Coloured gears must show through this left side of a toy fish. With x from the nose, z from the floor and distances from the middle plane, it meets the right side at 0 and the head along a seam through (35.5, 100), (43, 55) and (33, 8). It carries gear balls at (67.5, 76) and (122.7, 66.6), whose 3.1 mm bores start 17.2 and 10.2 out, a 2 mm pin, 40 long, at (99.5, 76), and the end of a 7 mm stub, 26.9 out, at (93, 58.1). Chassis screw seats lie at (44, 21) and (100, 23), 28.5 and 25.2 out. The tail's 3.4 mm journals turn at x 149, beyond z 38.5 and 57.5. The head's 2 mm back plate stands at x 44. Belly, rear fin, side fin and tail need openings. Along the dorsal fin's edge a trim's 1.2 mm tongue lies between the two sides, which shut in its 3.2 mm bead. Six screws come from the right. Children lean on it with 30 N; 200,000 a year.

The gears must be seen and the shell must take screws and knocks, so it is moulded in clear ABS with a 1.8 mm wall. Everything inside draws toward the middle plane, and the mould needs no slides there.

The two outer balls turn on 2.8 mm posts moulded to the wall. Three ribs stiffen each post and stop 0.3 mm short of the ball. Bosses hold the steel pin in a 2.15 mm hole and the stub in a 7.3 mm one. With the shell lying on its side, the balls can be stacked on these posts.

Two blocks, each with half of a 3.7 mm hole, carry the tail together with the right side. Three pairs of lugs trap the head's back plate, so the head needs no screws to the shell.

Six bosses have 1.8 mm pilots for the screws from the right, three of them in the dorsal fin. Two more bosses reach in to the chassis with sunk screw heads. Three grooves, 0.3 mm deep, mark the stripes.

CAD program (build123d, mm):

```python
"""Left shell."""

import math
from bisect import bisect
from functools import cache
from build123d import *

SHELL_WALL = 1.8
DRAFT = 1.0
PLAY = 0.3  # running play on a diameter
PILOT_D = 1.8
CLEAR_D = 2.6
HEAD_ROOM_D = 4.8
BOSS_D = 5.0
SCREW_FLOOR = 1.3
PIN_D = 2.0
TRUNK = [
    (52, 34.5, 10, 97, 38, 2.1, 3.3),
    (65, 34.5, 9, 97, 39, 2.1, 3.4),
    (80, 33.5, 8.5, 95.5, 41, 2.1, 3.5),
    (95, 31.2, 8.5, 93.2, 43, 2.2, 3.5),
    (110, 27.2, 9.5, 88.8, 45, 2.3, 3.4),
    (125, 22.5, 15, 82.5, 47, 2.4, 3.2),
    (135, 18, 19, 77, 48, 2.6, 3),
    (143, 13, 25, 71, 48.5, 2.9, 3),
    (149, 9, 27.5, 69.7, 48.5, 3, 3),
    (153, 6, 28, 69.5, 48.5, 3, 3),
]
NOSE_Z, DOME_DEPTH, DOME_FULLNESS = 42, 40, 2.6  # the head is a dome ahead of the first row
SEAM = [(35.5, 100), (40.5, 76), (43, 55), (40, 34), (33, 8)]  # head to shells, x and z
STRIPES = [[(49.6, 85), (54.3, 71), (56.8, 57.5), (55.6, 46), (53.6, 41), (48.6, 29.5), (44.7, 22.2)],
           [(107, 88), (100, 79), (97.8, 70), (100, 58), (106, 46), (106.8, 33)],
           [(114.6, 84), (117.5, 73), (126, 57.5), (135.5, 44.5), (137.6, 34)]]  # fine grooves in the shells
SHELL_MARKS, MARK_D = [(46, 46.8), (79.9, 56.8)], 5  # round, shallow hollows in the shells
BACK_X = 44
BACK_T = 2.0
BACK_LUGS = (48, 65, 80)
DORSAL = [(45.5, 88, 0), (46.5, 107.6, 13), (62.5, 108, 9), (73, 115, 16), (86.5, 111, 22), (110.8, 117.6, 9.5),
          (112.2, 94.6, 8), (136.5, 93, 11.5), (131.2, 72, 0)]  # x, z, corner radius
DORSAL_HALF, DORSAL_RIB_PITCH, DORSAL_RIB_ANGLE = 3.6, 2.1, 62
TRIM_TONGUE = 1.2
FIN_SCREWS = [(56, 100.8), (105, 107), (127.7, 86.8)]
BODY_SCREWS = [(47.7, 91.2), (144.3, 64), (144.8, 32)]
SIDE_SCREWS = [(44, 21), (100, 23)]  # shells to chassis
TAIL_X = 149
TAIL_NOTCH = (142.5, 38, 58)  # front edge, bottom and top of the opening for the tail's barrel
JOURNAL_D = 3.4  # of the tail and under the side fins
FIN_WINDOW = (42.2, 59.3, 30.3, 39.7)
FOOT_TOP = 29
BELLY_Z = 15
LINK_Z = 45.6
LINK_T = 1.8
LINK_EYE_Y = 10.75
COARSE = 1.0
BIG_T = 36
MID_T = 28
LITTLE_T = 22
POLE_T = 10
DISC_T = 28
BIG_AT = (67.5, 76)
RING_W = 3
POLE_Y = 15.8
LITTLE_ANGLE = -22
VIOLET_ANGLE = -110
DISC_Y = 13
VIOLET_L = 12
VIOLET_STUB_D = 7
BALL_PIN_D, BALL_AXLE_L = 2.8, 40


def step(at, length, angle):
    return at[0] + length * math.cos(math.radians(angle)), at[1] + length * math.sin(math.radians(angle))


MID_AT = step(BIG_AT, COARSE * (BIG_T + MID_T) / 2, 0)
LITTLE_AT = step(MID_AT, COARSE * (MID_T + LITTLE_T) / 2, LITTLE_ANGLE)
VIOLET_AT = step(MID_AT, COARSE * (POLE_T + DISC_T) / 2, VIOLET_ANGLE)
SUB, CUT_TO = Mode.SUBTRACT, Mode.INTERSECT
UP = (0, 0, 1)
DOWN = (0, 0, -1)
LEFT = (0, -1, 0)
RIGHT = (0, 1, 0)


def post(at, d, length, way=UP, draft=0.6):
    """A boss, pin or hole: d across at its foot, narrowing by the draft."""
    plane = Plane(at, z_dir=way)
    if not draft:
        return Solid.make_cylinder(d / 2, length, plane)
    return Solid.make_cone(d / 2, d / 2 - length * math.tan(math.radians(draft)), length, plane)


def lathe(profile, at=(0, 0, 0), way=UP):
    """A round solid from points (radius, height)."""
    face = Face(Wire.make_polygon([(r, 0, h) for r, h in profile]))
    return Solid.revolve(face, 360, Axis.Z).moved(Plane(at, z_dir=way).location)


def pilot(at, depth, way=DOWN, d=PILOT_D):
    """A cored hole with a lead-in at its mouth."""
    return lathe([(0, -0.2), (d / 2 + 0.4, -0.2), (d / 2, 0.3), (d / 2 - 0.011 * depth * (depth > 5), depth), (0, depth)], at, way)


def counterbore(at, way, depth=18):
    """A screw's hole through a floor, and room for its head."""
    shank, head = CLEAR_D / 2, HEAD_ROOM_D / 2
    return lathe([(0, -1), (shank, -1), (shank, SCREW_FLOOR), (head, SCREW_FLOOR), (head + depth / 90, depth), (0, depth)], at, way)


def outline(corners):
    """A face from corners (u, v) or (u, v, radius)."""
    turn = sum(a[0] * b[1] - a[1] * b[0] for a, b in zip(corners, corners[1:] + corners[:1]))
    face = Face(Wire.make_polygon([c[:2] for c in corners[::1 if turn > 0 else -1]]))
    for c in corners:
        if len(c) > 2 and c[2]:
            face = face.fillet_2d(c[2], [face.vertices().sort_by_distance(c[:2])[0]])
    return face


def prism(face, start, end, plane=Plane.XY, draft=0.0):
    """The face drawn on the plane and run from start to end along its normal, narrowing by the draft."""
    face = outline(face) if isinstance(face, list) else face
    face, run = face if face.normal_at().Z > 0 else -face, Vector(0, 0, abs(end - start))
    solid = Solid.extrude_taper(face, run, draft) if draft else Solid.extrude(face, run)
    return (solid if end > start else solid.mirror(Plane.XY)).moved(plane.offset(start).location)


def rib(x, y, start, end, plane=Plane.XY, draft=0.6):
    """A drafted block over the rectangle x, y."""
    return prism([(x[0], y[0]), (x[1], y[0]), (x[1], y[1]), (x[0], y[1])], start, end, plane, draft)


def common(a, *others):
    """What the solids share."""
    for b in others:
        a = Compound([s for part in a.solids() if (shared := part.intersect(b)) for s in shared.solids()])
    return a


def less(a, *others):
    return Compound(a.cut(*others).solids())


def joined(a, *others):
    return Compound(a.fuse(*others).solids())


def between(rows, x):
    """The rows' values at x, on curves that never overshoot them."""
    k = min(max(bisect([r[0] for r in rows], x) - 1, 0), len(rows) - 2)
    h = rows[k + 1][0] - rows[k][0]
    t = (x - rows[k][0]) / h
    rate = lambda i, c: (rows[i + 1][c] - rows[i][c]) / (rows[i + 1][0] - rows[i][0])

    def slope(i, c):
        p, q = rate(max(i - 1, 0), c), rate(min(i, len(rows) - 2), c)
        return 2 * p * q / (p + q) if p * q > 0 else 0

    return [(1 + 2 * t) * (1 - t) ** 2 * rows[k][c] + t * (1 - t) ** 2 * h * slope(k, c) + t * t * (3 - 2 * t) * rows[k + 1][c]
            + t * t * (t - 1) * h * slope(k + 1, c) for c in range(1, len(rows[0]))]


def spline(points, closed=False):
    return Edge.make_spline([Vector(*p) for p in points], periodic=closed, parameters=list(range(len(points) + closed)))


def dome_share(x):
    """How much of the first row is left at x, on the head's dome."""
    return (1 - (max(TRUNK[0][0] - x, 0) / DOME_DEPTH) ** DOME_FULLNESS) ** (1 / DOME_FULLNESS)


def station(x, inset=0.0):
    """Half width, bottom, top, widest line and fullness of the trunk at x, that far under the skin."""
    def raw(x):
        half, z0, z1, mid, up, down = between(TRUNK, max(x, TRUNK[0][0]))
        s = dome_share(x)
        return [half * s, *(NOSE_Z + (z - NOSE_Z) * s for z in (z0, z1, mid)), up, down]

    row, a, b = raw(x), raw(x - 0.5), raw(x + 0.5)
    return [v + way * inset * math.hypot(1, q - p) for v, p, q, way in zip(row, a, b, (-1, 1, -1, 0, 0, 0))]


def half_width(x, z, inset=0.0):
    half, z0, z1, mid, up, down = station(x, inset)
    rise, n = ((z - mid) / (z1 - mid), up) if z > mid else ((mid - z) / (mid - z0), down)
    return half * max(1 - rise ** n, 0) ** (1 / n)


def profile(x, inset=0.0, count=20):
    """Points (half width, z) of the trunk's section from its back to its belly, leaning a little for draft."""
    half, z0, z1, mid, up, down = station(x, inset)
    points = []
    for k in range(count + 1):
        across, along = math.sin(math.pi * k / count), math.cos(math.pi * k / count)
        high, n = (z1 - mid, up) if along > 0 else (mid - z0, down)
        reach = (abs(across) ** n + abs(along) ** n) ** (-1 / n)
        points.append((half * across * reach, mid + along * reach * (high - 0.03 * half * across * reach * abs(along))))
    return points


@cache
def trunk(inset=0.0, past=0.0):
    """The left half of the body under that much skin, reaching past the middle plane by past."""
    first, last = 30 - inset, TRUNK[-1][0] - inset
    wires = []
    for k in range(33):
        x = first + (last - first) * k / 32
        half = station(x, inset)[0]
        points = [(x - y * k / 1000, past * (1 - y / half) - y, z) for y, z in profile(x, inset)]
        wires.append(Wire([spline(points), Edge.make_line(points[-1], points[0])]))
    return Solid.make_loft(wires)


def seam_side(way, shift=0.0):
    """All that lies ahead of (-1) or behind (1) the head's seam."""
    line = [(x + shift, z) for x, z in SEAM]
    far = line[0][0] + 60 * way
    wire = Wire([Edge.make_spline([Vector(*p) for p in line]),
                 *Wire.make_polygon([line[-1], (far, line[-1][1]), (far, line[0][1]), line[0]], False).edges()])
    return prism(Face(wire), -45, 45, Plane.XZ)


def dorsal(inset=0.0):
    face = outline(DORSAL)
    return Face(face.outer_wire().offset_2d(-inset, Kind.INTERSECTION)) if inset else face


def shell_openings():
    """Belly, rear fin, tail barrel and fin bracket, seen from the side."""
    x0, x1, z0, z1 = FIN_WINDOW
    notch, low, high = TAIL_NOTCH
    return [[(25, 0), (25, BELLY_Z + 0.6), (105.5, BELLY_Z + 0.6, 2), (108, FOOT_TOP + 1.4, 5), (134, FOOT_TOP + 1.4, 4), (141, 20), (141, 0)],
            [(notch, low, 1), (160, low), (160, high), (notch, high, 1)],
            [(x0, z0, 1), (x1, z0, 1), (x1, z1, 1), (x0, z1, 1)]]


def side_seat(x, z):
    """How far from the middle plane a shell's boss meets the chassis."""
    return half_width(x, z, SHELL_WALL) - 1.3


def dome_r(teeth):
    return COARSE * (teeth / 2 - 1.25) - 1.1


def dorsal_rays():
    with BuildSketch() as rays:
        with Locations((90, 100)), GridLocations(DORSAL_RIB_PITCH / math.sin(math.radians(DORSAL_RIB_ANGLE)), 1, 41, 1):
            Rectangle(60, 0.9, rotation=DORSAL_RIB_ANGLE)
        add(dorsal(1.4), mode=CUT_TO)
        Polygon((140, 60), *((x, station(x)[2] + 0.3) for x in range(140, 39, -5)), (40, 60), align=None, mode=SUB)
        with Locations(*FIN_SCREWS):
            Circle(HEAD_ROOM_D / 2 + 1.8, mode=SUB)
    return [prism(f, DORSAL_HALF - 0.3, DORSAL_HALF + 0.35, Plane.XZ) for f in rays.faces() if f.area > 2]


def back_lug(z, way):
    """One of two lugs between which the head's back plate enters; its tip is bevelled."""
    face, tip = BACK_X + BACK_T / 2 + way * (BACK_T / 2 + 0.03), half_width(BACK_X, z, SHELL_WALL) - 3
    plan = [(face, -40), (face, -tip - 0.9), (face + way * 0.7, -tip), (face + way * 2, -tip), (face + way * 2, -40)]
    return common(rib(sorted((face, face + way * 1.7)), (z - 3, z + 3), half_width(BACK_X, z) + 3, tip - 1, Plane.XZ), prism(plan, z - 4, z + 4))


def shell_fittings():
    """What stands on the inside of both shells, drawn for the left one."""
    side, (notch, low, high) = Plane.XZ, TAIL_NOTCH
    bearings = [rib((notch - 1.5, 160), z, 14, 0, side, 0.5) for z in ((low - 1.9, low + 0.3), (high - 0.3, high + 1.9))]
    bearings += [rib((x - 2.4, x + 2.4), sorted((z, edge)), 14, 0, side, 0.6) for (x, z), edge in zip(BODY_SCREWS[1:], (high + 1, low - 1))]
    lugs = [back_lug(z, way) for z in BACK_LUGS for way in (-1, 1)]
    seats = [post((MID_AT[0], -30, MID_AT[1]), 5.6, 30 - POLE_Y - 0.3, RIGHT),
             post((VIOLET_AT[0], -34, VIOLET_AT[1]), VIOLET_STUB_D + 5, 34 - DISC_Y - VIOLET_L - 0.3, RIGHT)]
    for (x, z), teeth in ((BIG_AT, BIG_T), (LITTLE_AT, LITTLE_T)):  # ribbed posts on which the outer balls turn
        pole = RING_W / 2 + dome_r(teeth) + 0.3
        r, length = BALL_PIN_D / 2, 33.2 - pole
        seats.append(lathe([(0, 0), (r + length / 110, 0), (r, length), (r - 0.8, length + 1.4), (0, length + 1.4)], (x, -30, z), RIGHT))
        seats += [rib((0.3, 3.2), (-0.7, 0.7), 30, pole, side.shift_origin((x, 0, z)).rotated((0, a, 0)), 0.5) for a in (30, 150, 270)]
    seats += [post((x, -36, z), HEAD_ROOM_D + 2.8, 36 - side_seat(x, z), RIGHT) for x, z in SIDE_SCREWS]
    return bearings + lugs + seats


def shell_holes():
    notch, low, high = TAIL_NOTCH
    return [pilot((MID_AT[0], -POLE_Y - 0.3, MID_AT[1]), BALL_AXLE_L / 2 - POLE_Y, LEFT, PIN_D + 0.15),
            pilot((VIOLET_AT[0], -DISC_Y - VIOLET_L - 0.3, VIOLET_AT[1]), 2, LEFT, VIOLET_STUB_D + PLAY),
            *(counterbore((x, -side_seat(x, z), z), LEFT, 10) for x, z in SIDE_SCREWS),
            rib((notch - 3, notch + 1), (LINK_Z - 0.7, LINK_Z + LINK_T + 0.6), 5, LINK_EYE_Y + 0.6, Plane.XZ),  # room for the tail's drive, which only the right shell needs
            *(post((TAIL_X, 0, z), JOURNAL_D + PLAY, 3, UP, 0) for z in (low - 2.4, high - 0.6))]


def stripe(line):
    fore, aft = ([(x + way * 0.4, z) for x, z in line] for way in (-1, 1))
    band = Face(Wire([spline(fore), Edge.make_line(fore[-1], aft[-1]), spline(aft[::-1]), Edge.make_line(aft[0], fore[0])]))
    return less(prism(band, DORSAL_HALF + 2, 40, Plane.XZ), trunk(0.3, 0.3))


def shell(boss_d):
    """A shell, drawn as the left one, with screw bosses of that size."""
    bosses = [post((x, -16, z), boss_d + 0.35, 16, RIGHT) for x, z in BODY_SCREWS]
    with BuildPart() as half:
        add([trunk(), prism(dorsal(), TRIM_TONGUE / 2 + 0.1, DORSAL_HALF, Plane.XZ, DRAFT)])
        room = joined(trunk(SHELL_WALL, 0.6), prism(dorsal(1.3), -1, DORSAL_HALF - 1.4, Plane.XZ))
        add(less(room, *shell_fittings(), *bosses), mode=SUB)
        add(dorsal_rays() + [post((x, -DORSAL_HALF + 0.7, z), boss_d, DORSAL_HALF - 0.7, RIGHT) for x, z in FIN_SCREWS])
        add([stripe(line) for line in STRIPES], mode=SUB)
        add([less(post((x, -20, z), MARK_D, 20, LEFT, 0), trunk(0.3, 0.3)) for x, z in SHELL_MARKS], mode=SUB)
        add(shell_holes() + [seam_side(-1)] + [prism(o, -1, 45, Plane.XZ, 0.6) for o in shell_openings()], mode=SUB)
    return half.part


@cache
def make_left_shell():
    with BuildPart() as half:
        add(shell(BOSS_D))
        add([lathe([(0, 0), (3.1, 0), (2.6, 2.6), (1.8, 3.3), (0, 3.3)], (x, -DORSAL_HALF + 0.5, z), LEFT) for x, z in FIN_SCREWS])
        add([pilot((x, 0, z), 5.2, LEFT) for x, z in FIN_SCREWS] + [pilot((x, 0, z), 7.3, LEFT) for x, z in BODY_SCREWS], mode=SUB)
    return half.part


result = make_left_shell()
```
